- Clear cover for a status lamp under a drone's arm. The pilot must see it from the side as well as from below.
- It closes a 26 mm square window in the flat underside of a black polycarbonate lid.
- Datum: that face and the window's centre. A locating frame round the window stands 1 mm proud, 28.2 mm square outside at its foot and 27.9 mm at its top, corner radius 7.1.
- The joint must be permanent and watertight, without screws.
- No load but a hose's jet, grass and the odd knock.
- Sun and spray mix.
- 40,000 pieces a year.

To be seen from the side, the lens has to stand out from the face, so it is a dome and not a flat pane. It hangs 14 mm down, with nearly upright sides for the first 9 mm and then two slopes to a smaller flat end. Light leaves through all of them.

Clear polycarbonate welds to the lid's own polycarbonate by ultrasound, which seals the joint with no glue or gasket, and it stands knocks that would crack acrylic. It must be a UV-stabilised grade, for plain polycarbonate yellows and turns brittle in the sun. Solvents and alkalis in some spray mixes can craze it, so a welded sample has yet to be soaked in the mixes that will be used. It is injection moulded with a wall of 1.8 to 2.5 mm, thickest where the slopes meet. The sides lean in by 1.5 mm over their height, which is ample draft for polished faces.

The rim is 32 mm square outside with 9 mm corners. If the inside ran on straight to the rim, its mouth would measure 28.1 mm and pinch the frame by about 0.05 mm a side at the foot and 0.08 mm at the top. That is too tight: the lens must be free to vibrate while it is welded, and the pinch would leave it strained. So the mouth is opened by 0.15 mm a side, to 28.4 mm at the rim, and 1.5 mm deep, so that the step where the opening ends stays clear of the frame's top and the rim can sink fully home. The frame then centres it with 0.07 to 0.1 mm of play a side.

The rim's edge is the welded face. Two flat faces would melt unevenly, and the joint couldn't be relied on to be watertight. So the edge has a pointed ridge along its middle, all the way round, 0.5 mm high and 0.6 mm wide at its foot, which melts first and spreads over the joint.

CAD program (build123d, mm):

```python
"""Lamp lens."""

import math
from build123d import *

CUT = Mode.SUBTRACT


def outline(points, z=0, inset=0):
    """A closed wire through corners (x, y, radius), anticlockwise, moved inward by inset."""
    corners, spots = [Vector(p[0], p[1], z) for p in points], []
    for k, corner in enumerate(corners):
        a, b = (corner - corners[k - 1]).normalized(), (corners[(k + 1) % len(corners)] - corner).normalized()
        turn = math.atan2(a.cross(b).Z, a.dot(b))
        inward = Vector(-a.Y - b.Y, a.X + b.X).normalized()
        corner += inward * (inset / math.cos(turn / 2))
        radius = max(points[k][2] - math.copysign(1, turn) * inset, 0.3) if len(points[k]) > 2 else 0
        back, sag = radius * abs(math.tan(turn / 2)), radius * (1 / math.cos(turn / 2) - 1)
        spots.append((corner - a * back, corner + inward * math.copysign(sag, turn), corner + b * back) if radius else (corner,))
    edges = []
    for k, spot in enumerate(spots):
        edges += [Edge.make_three_point_arc(*spot)] if len(spot) == 3 else []
        edges.append(Edge.make_line(spot[-1], spots[(k + 1) % len(spots)][0]))
    return Wire(edges)


def oblong(length, width, radius=0, x=0, y=0):
    return [(x + a * length / 2, y + b * width / 2, *([radius] if radius else [])) for a, b in ((-1, -1), (1, -1), (1, 1), (-1, 1))]


def tiers(points, *levels, at=Plane.XY):
    """A solid through one outline at several (height, inset)."""
    return Solid.make_loft([at * outline(points, z, inset) for z, inset in levels], ruled=True)


RIM = oblong(32, 32, 9)


def lens_body(inset=0.0):
    return tiers(RIM, (bool(inset), inset), (-9 + inset / 2, inset + 1.5), (-12.5 + inset, inset + 4), (-14 + inset, inset + 7.5))


with BuildPart() as p:
    add(lens_body())
    add([lens_body(1.8), tiers(RIM, (1, 1.65), (-1.5, 2.06))], mode=CUT)  # the mouth is 0.15 wider a side, so that the lid's frame goes in freely
    add(tiers(RIM, (0, 0.6), (0.5, 0.88)) - tiers(RIM, (0, 1.2), (0.5, 0.92)))  # a ridge that melts first in the weld

result = p.part
```
